This part joins a camera crane's swing bearing and drive to its flight case; twelve are needed a year, for indoor use. From the swing axis (x along the case, top flush with the deck), it meets M10 inserts at x −212 and 268, y ±145, in a 514 x 372 mm recess, 15 mm deep, centred at x 28. It carries a bearing ring, 205 mm across with twelve M6 on a 188 circle, whose 162 mm hub turns through the middle; a drive 210 mm out at −23°, on a 100 x 8 mm disc with four M5 on an 84 circle, its 64 mm pinion entering from above; a stop (two M6, 40 apart, radius 113.5, at 225°); sensors (M3, 18 apart, radius 132, at −15° and 135°); a socket box (M4 at 216 ±18, 98 ±57); and a cable hanger below (M5 at 220 and 236, 9.5). Three leads pass at (193, −20), (196, 10) and (−100, 168), in grommets for 12 mm holes. A gear turns 19 mm below the deck. Loads reach 340 N m in twist and 210 N m in tilt.

Everything here hangs on two positions: the bearing and the drive 210 mm away, whose distance sets the gear mesh. The outline is laser-cut from 6061 plate, and both seats are then milled, since a laser edge would not locate them well enough.

At 15 mm thick, the plate leaves 4 mm to the gear. The ring sits 3 mm deep, which centres it and leaves 12 mm of thread for its M6 screws. The 172 mm opening clears the hub by 5 mm all round. The drive's disc lies flush in an 8 mm deep seat, and the 68 mm hole under it passes the pinion with 2 mm to spare, so the drive can be lifted out complete.

Four countersunk M10 screws hold the plate. The twist puts 340 / (4 × 0.28) = 300 N on each, and the tilt about 360 N. A slot under the socket box lets its wires drop into the case.

The part in FreeCAD (millimetres):

```python
"""Base plate. z = 0 is its top, flush with the deck."""

import math
import FreeCAD as App
import Part
from FreeCAD import Vector

BEARERS = (-212, 268)
BASE_FROM, BASE_TO, BASE_WIDTH, BASE_T = -228, 284, 370, 15
BASE_BOLTS = [(a, b) for a in BEARERS for b in (-145, 145)]
RING_SPLIT = 168
RING_D = 205
RING_SINK = 3
RING_OUTER_PCD = 188
RING_BOLTS = 12
STOP_ANGLE = 225
STOP_R = 113.5
STOP_SCREW_PITCH = 40
SENSOR_R = 132
SWING_SENSORS = {"swing home": (-15, 1, (196, 10)), "swing side": (135, -1, (-100, 168))}  # angle, the way its lead end points (1 is counter-clockwise from above, -1 clockwise), and its lead's hole
SWING_MODULE = 2
SWING_TEETH = 180
PINION_TEETH = 30
SWING_CENTRES, MOTOR_ANGLE = SWING_MODULE * (SWING_TEETH + PINION_TEETH) / 2, -23
MOTOR_PLATE_D, MOTOR_PLATE_T, MOTOR_PLATE_PCD, PINION_WAY = 100, 8, 84, 68  # the drive lifts out from above, pinion and all
SOCKET_BOX_AT = (216, 98)
SOCKET_BOX_SCREWS = [(a, b) for a in (-18, 18) for b in (-57, 57)]
MOTOR_LEAD_HOLE, LEAD_HOLE_D = (193, -20), 12
SENSOR_PITCH = 18
LOOM_D = 16
LOOM_AT = (212, 35)
LOOM_CLIP_T = 1.5
LOOM_CLIP_REACH = 16
HANGER_SCREWS = [(-8, 16), (8, 16)]
PITCH = {2.5: 0.45, 3: 0.5, 4: 0.7, 5: 0.8, 6: 1, 8: 1.25, 10: 1.5}
CLEARANCE = {2.5: 2.9, 3: 3.4, 4: 4.5, 5: 5.5, 6: 6.6, 8: 9, 10: 11}
SUNK_HEAD = 2.24  # ISO 10642 head, in diameters
LEAD_IN = 0.5
WIDE_FIT = 0.15


def polar(r, angle):
    return r * math.cos(math.radians(angle)), r * math.sin(math.radians(angle))


def circle_of(pcd, count):
    return [polar(pcd / 2, k * 360 / count) for k in range(count)]


def section(*corners):
    """Half the section of a round piece, through corners (diameter, z)."""
    points = [Vector(d / 2, 0, z) for d, z in corners]
    return Part.Face(Part.makePolygon(points + points[:1]))


def at_height(z, points, way=1):
    """Places on a level face that looks up, or down."""
    turn = App.Rotation(Vector(1, 0, 0), 0 if way > 0 else 180)
    return [App.Placement(Vector(x, y, z), turn) for x, y in points]


def placed_on(place, points):
    """Places at points in the frame of another place."""
    return [place * App.Placement(Vector(x, y, 0), App.Rotation()) for x, y in points]


def sink(shape, places, *steps):
    """Cuts a round hole into each place, through steps (diameter, depth)."""
    corners = [(0, 0.1), (steps[0][0], 0.1)] + [(d, -depth) for d, depth in steps]
    if steps[-1][0]:
        corners.append((0, -steps[-1][1]))
    cutter = section(*corners).revolve(Vector(0, 0, 0), Vector(0, 0, 1), 360)
    return shape.cut([cutter.transformed(place.toMatrix()) for place in places])


def drilled(shape, places, d, depth):
    return sink(shape, places, (d, depth))


def seat(shape, places, d, depth):
    """A bore that fits, with a lead-in."""
    return sink(shape, places, (d + 2 * LEAD_IN, 0), (d, LEAD_IN), (d, depth))


def tapped(shape, places, size, depth):
    """A blind thread, drilled three pitches deeper."""
    pitch = PITCH[size]
    core, floor = round(size - pitch + 0.01, 1), depth + 3 * pitch
    return sink(shape, places, (size, depth), (core, depth), (core, floor), (0, floor + 0.3 * core))


def tapped_through(shape, places, size, depth):
    return sink(shape, places, (size, depth))


def countersunk(shape, places, size, depth):
    head, hole = SUNK_HEAD * size, CLEARANCE[size]
    return sink(shape, places, (head, 0), (hole, (head - hole) / 2), (hole, depth))


def slot(x, y, length, width, height):
    """An upright slot along y, centred on x, y, from z = 0 down."""
    r, h = width / 2, (length - width) / 2
    sides = [
        Part.LineSegment(Vector(x + r, y - h, 0), Vector(x + r, y + h, 0)),
        Part.Arc(Vector(x + r, y + h, 0), Vector(x, y + h + r, 0), Vector(x - r, y + h, 0)),
        Part.LineSegment(Vector(x - r, y + h, 0), Vector(x - r, y - h, 0)),
        Part.Arc(Vector(x - r, y - h, 0), Vector(x, y - h - r, 0), Vector(x + r, y - h, 0)),
    ]
    return Part.Face(Part.Wire([side.toShape() for side in sides])).extrude(Vector(0, 0, -height))


MOTOR_AT = polar(SWING_CENTRES, MOTOR_ANGLE)
MOTOR_PLATE_SCREWS = circle_of(MOTOR_PLATE_PCD, 4)
BOX_SCREWS = [(SOCKET_BOX_AT[0] + a, SOCKET_BOX_AT[1] + b) for a, b in SOCKET_BOX_SCREWS]
SENSOR_PLACES = [App.Placement(Vector(*polar(SENSOR_R, angle), 0), App.Rotation(Vector(0, 0, 1), angle + 90 * side)) for angle, side, _ in SWING_SENSORS.values()]  # x toward the lead
SENSOR_SCREWS, SENSOR_LEAD_HOLES = circle_of(SENSOR_PITCH, 2), [hole for *_, hole in SWING_SENSORS.values()]
STOP_PLACE = App.Placement(Vector(*polar(STOP_R, STOP_ANGLE), 0), App.Rotation(Vector(0, 0, 1), STOP_ANGLE + 90))
STOP_SCREWS = circle_of(STOP_SCREW_PITCH, 2)
HANGER_PLACE = App.Placement(Vector(LOOM_AT[0] + LOOM_CLIP_REACH, LOOM_AT[1] - LOOM_D / 2 - LOOM_CLIP_T, -BASE_T), App.Rotation(Vector(1, 0, 0), 180))
RING_OUTER_HOLES = circle_of(RING_OUTER_PCD, RING_BOLTS)

plate = Part.makeBox(BASE_TO - BASE_FROM, BASE_WIDTH, BASE_T, Vector(BASE_FROM, -BASE_WIDTH / 2, -BASE_T))
plate = plate.makeFillet(10, [e for e in plate.Edges if e.BoundBox.ZLength > BASE_T / 2])
plate = plate.cut(Part.makeCylinder(RING_SPLIT / 2 + 2, BASE_T, Vector(0, 0, -BASE_T)))
plate = plate.cut(slot(*SOCKET_BOX_AT, 90, 26, BASE_T))
plate = seat(plate, at_height(0, [(0, 0)]), RING_D + WIDE_FIT, RING_SINK)
plate = seat(plate, at_height(0, [MOTOR_AT]), MOTOR_PLATE_D, MOTOR_PLATE_T)
plate = drilled(plate, at_height(0, [MOTOR_AT]), PINION_WAY, BASE_T)
plate = tapped_through(plate, at_height(-MOTOR_PLATE_T, [(MOTOR_AT[0] + a, MOTOR_AT[1] + b) for a, b in MOTOR_PLATE_SCREWS]), 5, BASE_T)
plate = tapped_through(plate, at_height(-RING_SINK, RING_OUTER_HOLES), 6, BASE_T)
plate = tapped_through(plate, placed_on(STOP_PLACE, STOP_SCREWS), 6, BASE_T)
plate = tapped(plate, [at for place in SENSOR_PLACES for at in placed_on(place, SENSOR_SCREWS)], 3, 9.5)
plate = tapped_through(plate, placed_on(HANGER_PLACE, HANGER_SCREWS), 5, BASE_T)
plate = countersunk(plate, at_height(0, BASE_BOLTS), 10, BASE_T)
plate = seat(plate, at_height(0, [MOTOR_LEAD_HOLE, *SENSOR_LEAD_HOLES]), LEAD_HOLE_D, BASE_T)
plate = countersunk(plate, at_height(-BASE_T, BOX_SCREWS, -1), 4, BASE_T)

result = plate.removeSplitter()
Part.show(result)
```
